The third compound gear of our steering servo drives the output gear, so it carries the most torque of the three on pins: 0.16 N m at stall, at up to 200 rpm. It turns free on a 1.2 mm steel pin.

Take z from its underside. Below is another gear's end at z = -0.1, above is a fixed thrust face at z = 7.4.

On one side, 10.8 mm away, is the acetal output gear: 26 teeth, module 0.6, 25 degrees, shift -0.05, teeth 0.04 mm thicker than nominal, z = -0.1 to 4.0. Above its teeth a hub of 6.7 mm diameter continues upward. On the opposite side, 9.0 mm away, an acetal pinion drives this gear: 8 teeth, module 0.5, 22.5 degrees, shift +0.4, teeth 0.06 mm thicker than nominal, z = 4.0 to 7.5; below that it widens to 8.6 mm.

Ratios are 2.6 and 3.5, backlash 0.04 mm in each mesh. The gears are greased. Yearly need: 200,000.

The pinion's teeth push with 0.16 / 0.003 = 53 N, friction included, so this gear gets the strongest of the moulding materials in question, glass-filled nylon. Both mates are acetal, the weaker partner, so this gear gives up tooth thickness: 0.08 mm on its pinion and 0.10 mm on its wheel.

The 10-tooth pinion is underneath, level with the output gear. The 28-tooth wheel starts at z = 4.5, which leaves 0.5 mm over the output gear's rim. It is 2.8 mm thick and 14.6 mm across the tips, and just clears the output gear's hub.

A solid wheel would be a thick lump that shrinks unevenly. A ring-shaped recess in its top leaves a 1.3 mm web, a rim of about 1.3 mm under the teeth and a 3.6 mm hub. The three gates stand on the web, down in that recess, away from the thrust face. The 1.23 mm bore runs through the full 7.3 mm.

The part in CadQuery (millimetres):

```python
"""Third gear."""

from math import acos, cos, pi, radians, sin, tan
import cadquery as cq


class Stage:
    def __init__(self, module, pinion, wheel, shift, pressure_angle, thinning):
        self.module = module
        self.pinion = pinion
        self.wheel = wheel
        self.shift = shift
        self.pressure_angle = pressure_angle
        self.thinning = thinning


STAGE_3 = Stage(0.5, 8, 28, 0.4, 22.5, -0.06)
STAGE_4 = Stage(0.6, 10, 26, 0.05, 25, 0.08)
BACKLASH = 0.04
WHEEL_GAP = 0.5  # between wheels that overlap; their end play takes 0.3 of it at most
GEAR_BORE = 1.23  # from a ground core pin, picked to size after trial shots
GEAR_3_FACE = 2.8
GEAR_3_HUB_D = 3.6
GEAR_3_RIM_D = 9.8
LAST_FACE = 4  # what gear 3 and the output gear share
WEB = 1.3
GEAR_3_H = LAST_FACE + WHEEL_GAP + GEAR_3_FACE


def polar(radius, angle):
    return radius * cos(angle), radius * sin(angle)


def gear_outline(stage, teeth, shift, thinning, turn):
    """Involute teeth with round roots; at turn = 0 a tooth points along +x."""
    module, alpha, pitch = stage.module, radians(stage.pressure_angle), 2 * pi / teeth
    base = module * teeth / 2 * cos(alpha)
    tip = module * (teeth / 2 + 1 + shift)
    root = tip - 2.25 * module
    start = max(base, root + 0.3 * module)

    def half(radius):
        at = acos(base / radius)
        return (pi / 2 + 2 * shift * tan(alpha) - thinning / module) / teeth + tan(alpha) - alpha - tan(at) + at

    middle = (start + tip) / 2
    outline = cq.Workplane("XY").moveTo(*polar(start, turn * pitch - half(start)))
    for k in range(teeth):
        a = (k + turn) * pitch
        outline = (
            outline
            .threePointArc(polar(middle, a - half(middle)), polar(tip, a - half(tip)))
            .threePointArc(polar(tip, a), polar(tip, a + half(tip)))
            .threePointArc(polar(middle, a + half(middle)), polar(start, a + half(start)))
            .threePointArc(polar(root, a + pitch / 2), polar(start, a + pitch - half(start)))
        )
    return outline.close()


def wheel_outline(stage, undersize=0.0):
    return gear_outline(stage, stage.wheel, -stage.shift - undersize / stage.module, BACKLASH - stage.thinning, 0)


def pinion_outline(stage, turn=0.5):
    return gear_outline(stage, stage.pinion, stage.shift, stage.thinning, turn)


def bore_outline(diameter, z0, z1, lead_in):
    """Half section of a bore that has a lead-in at z0, for a revolve."""
    way = 1 if z1 > z0 else -1
    return (
        cq.Workplane("XZ")
        .polyline([(0, z0), (diameter / 2 + lead_in, z0), (diameter / 2, z0 + way * lead_in), (diameter / 2, z1), (0, z1)])
        .close()
    )


def bore(diameter, z0, z1, lead_in):
    return bore_outline(diameter, z0, z1, lead_in).revolve(360, (0, 0), (0, 1))


pinion = pinion_outline(STAGE_4).extrude(GEAR_3_H - GEAR_3_FACE)
wheel = wheel_outline(STAGE_3).extrude(GEAR_3_FACE).translate((0, 0, GEAR_3_H - GEAR_3_FACE))
recess = (
    cq.Workplane("XY", origin=(0, 0, GEAR_3_H))
    .circle(GEAR_3_RIM_D / 2)
    .circle(GEAR_3_HUB_D / 2)
    .extrude(WEB - GEAR_3_FACE)
    .faces("<Z")
    .edges()
    .fillet(0.4)
)

result = pinion.union(wheel).cut(recess).cut(bore(GEAR_BORE, 0, GEAR_3_H, 0.2))
```
